Two braces stiffen the corner between the lift carriage's upright plate and the platform that stands on its top edge. One sits at each side, 56 mm from the middle. Take the corner between the plate's front and the platform's underside as the datum.

M4 screws come through the plate 24 and 84 mm below the corner, and through the platform 16 and 40 mm in front of it. The robot's turning axis is 46 mm in front of the plate. It carries 265 N, and 40 N m of tilt when both arms are out; the two braces share this.

With the lift down, a motor comes up under the platform. More than 49 mm from the plate, stay within 20 mm of the platform. The lift moves at 250 mm/s in a clean room, so nothing may flake. Quantity: 600 a year.

A triangular web does this job with little metal, since it carries the platform's load down into the plate. I mill it from 6061-T6, 8 mm thick, which leaves 2 mm on each side of the M4 threads. The two square edges are cut in one pass, because they set the angle between plate and platform. Anodising keeps the surface from shedding.

It runs 50 mm along the platform and 100 mm down the plate, just past the outermost screws. The load makes 265 × 0.046 + 40 = 52 N m, or 26 N m for each gusset. The gusset leans on its lower end, 76 mm under the upper screw, so that screw is pulled with about 26 / 0.076 = 340 N. That is little for an M4.

The front end is only 14 mm high and the long edge slopes back from there, which keeps it clear of the motor. The lower end is 12 mm deep.

CAD program (FreeCAD, mm):

```python
"""Gusset. The origin is in the corner between carriage plate and platform."""

import FreeCAD as App
import Part
from FreeCAD import Vector

DOWN = Vector(0, 0, -1)
FRONT = Vector(0, -1, 0)
PITCH = {2.5: 0.45, 3: 0.5, 4: 0.7, 5: 0.8, 6: 1}
GUSSET_T, GUSSET_L, GUSSET_H, GUSSET_DROPS, GUSSET_RUNS = 8, 50, 100, (24, 84), (16, 40)


def drill(shape, d, depth, mouths, way=DOWN):
    return shape.cut([Part.makeCylinder(d / 2, depth, Vector(*mouth), way) for mouth in mouths])


def tap(shape, m, depth, mouths, way=DOWN):
    """A blind thread, with its core hole three pitches deeper."""
    shape = drill(shape, m, depth, mouths, way)
    return drill(shape, m - PITCH[m], depth + 3 * PITCH[m], mouths, way)


def outline(*points):
    """A polygon of corners (y, z), standing at the gusset's low x side."""
    corners = [Vector(-GUSSET_T / 2, y, z) for y, z in points]
    return Part.Face(Part.makePolygon(corners + corners[:1]))


rounded = [(-GUSSET_L, -14), (-12, -GUSSET_H)]
part = outline((0, 0), (-GUSSET_L, 0), *rounded, (0, -GUSSET_H)).extrude(Vector(GUSSET_T, 0, 0))
part = part.makeFillet(4, [e for e in part.Edges
                           if any(e.CenterOfMass.isEqual(Vector(0, y, z), 0.001) for y, z in rounded)])
part = tap(part, 4, 10, [(0, 0, -drop) for drop in GUSSET_DROPS], FRONT)
part = tap(part, 4, 10, [(0, -run, 0) for run in GUSSET_RUNS])

result = part
Part.show(result)
```
